Ten manual switches sit in a recessed tray, so that nobody brushes against them in passing. Your piece is the panel that carries this tray in a 19 inch console. It takes six height units (IEC 60297), and we build ten a year.

From the panel's middle:
- The tray is a folded pan of 2 mm aluminium 5052, 431 x 190 mm outside and 21 mm deep. It opens to the front, and its rim meets the panel's back. It has no flange to screw through. A 5 mm square is cut away at each of its four corners, through walls and floor.
- The rack's M5 threads lie in two columns 465 mm apart, at ±38.1 and ±95.25 mm. The strips that hold them leave 452 mm between them.

Panel and tray should look like one piece from the front, in one colour.

With no flange on the tray, welding is the way to join the two. So I choose the tray's own alloy, 5052, which welds well. The panel is 3 mm sheet, laser-cut, and powder-coated only once the tray is on, so both get one unbroken coat.

The window is 427 x 186 mm, exactly the tray's inside. Its edge then runs on into the tray's walls without a step, and the tray's 2 mm rim lies wholly behind the panel, where it is welded.

The four corners don't yet look like one piece: the tray's walls end 3 mm short of the window's corners, and a hole 3 mm square shows at each. Before the tray is made, its walls must grow by 3 mm at each end, so that they meet. That still leaves the 3 mm hole in the floor at each corner. So the corners are welded shut from rim to floor, the holes in the floor are filled with weld as well, and all is dressed smooth before coating.

That leaves a frame 28 mm wide at the sides and 40 mm above and below. The rack holes, 6 mm for M5 screws, keep 16 mm of metal to the window. The tray passes between the rack's strips with 10 mm on each side.

The outline is 482.6 x 265.9 mm, 0.8 mm short of six full units.

The part in build123d (millimetres):

```python
"""Switch panel."""

from build123d import *

def corners(w, h, about=(0, 0)):
    return [(about[0] + i * w / 2, about[1] + j * h / 2) for i in SIDES for j in SIDES]


UP = (0, 0, 1)
RIGHT = (1, 0, 0)
BACK = (0, 1, 0)
SIDES, MIDDLE, CUT = (-1, 1), ((0, 0),), Mode.SUBTRACT
CLEAR = {3: 3.4, 4: 4.5, 5: 5.5, 6: 6.6, 8: 9, 10: 11, 12: 14, 20: 22}
UNIT = 44.45
PANEL_W = 482.6
PANEL_T = 3
PANEL_PITCH = 465
RACK_UNITS = {"gauge": 3, "touch": 6, "stop": 2, "blank": 1, "switch": 6, "drawer": 2, "source": 5, "monitor": 4, "breaker": 5}  # from the top
INSTRUMENTS = {  # place on its panel, front, depth, display and its place
    "gauge": ((-6, 8), (236, 86), 150, (121, 27), (3, 8)),
    "touch": ((0, 5), (311, 243), 55, (241, 186), (0, -2)),
    "monitor": ((78, 0), (254, 164), 180, (65, 38), (-12, 19)),
}
BEZEL_SCREWS = {name: corners(sizes[1][0] - 11, sizes[1][1] - 30) for name, sizes in INSTRUMENTS.items()}
WELL_W = 427
WELL_H = 186
PLANES = {"X": (Plane.YZ, 1), "Y": (Plane.XZ, -1), "Z": (Plane.XY, 1)}  # places across X are (y, z), across Y (x, z)


def across(axis, at):
    plane, sign = PLANES[axis]
    return plane.offset(sign * at)


def outline(points, plane=Plane.XY):
    """A closed sketch through corners (u, v) or (u, v, radius)."""
    with BuildSketch(plane, mode=Mode.PRIVATE) as sketch:
        Polygon(*[p[:2] for p in points], align=None)
        for u, v, r in (p for p in points if len(p) == 3):
            fillet(sketch.vertices().sort_by_distance((u, v, 0))[0], r)
    return sketch.sketch


def rectangle(w, h, r=0, about=(0, 0)):
    return [(about[0] + i * w / 2, about[1] + j * h / 2, r)[: 3 if r else 2] for i, j in ((-1, -1), (1, -1), (1, 1), (-1, 1))]


def prism(points, a, b, axis="Z", mode=Mode.ADD):
    extrude(outline(points, across(axis, min(a, b))), abs(b - a), dir={"X": RIGHT, "Y": BACK, "Z": UP}[axis], mode=mode)


def rod(d, a, b, at=MIDDLE, axis="Z", mode=Mode.ADD, place=Location()):
    with Locations([place * Location(across(axis, (a + b) / 2)) * Pos(u, v) for u, v in at]):
        Cylinder(d / 2, abs(b - a), mode=mode)


def drill(d, a, b, at=MIDDLE, axis="Z", place=Location()):
    rod(d, a, b, at, axis, CUT, place)


def panel_holes(name):
    units = RACK_UNITS[name]
    return corners(PANEL_PITCH, units * UNIT - (12.7 if units < 3 else 76.2)) + (corners(PANEL_PITCH, 76.2) if units == 6 else [])


def rack_panel(name):
    with BuildPart() as part:  # its face lies on z = 0
        prism(rectangle(PANEL_W, RACK_UNITS[name] * UNIT - 0.8, 1.5), -PANEL_T, 0)
        drill(6, -PANEL_T, 0, panel_holes(name))
        if name in INSTRUMENTS:
            at, (w, h) = INSTRUMENTS[name][:2]
            prism(rectangle(w - 21.5, h - 15.5, 0, at), -PANEL_T, 0, mode=CUT)
            drill(CLEAR[3], -PANEL_T, 0, BEZEL_SCREWS[name], place=Pos(*at))
    return part.part


with BuildPart() as part:
    add(rack_panel("switch"))
    prism(rectangle(WELL_W, WELL_H, 2), -PANEL_T, 0, mode=CUT)

result = part.part
```
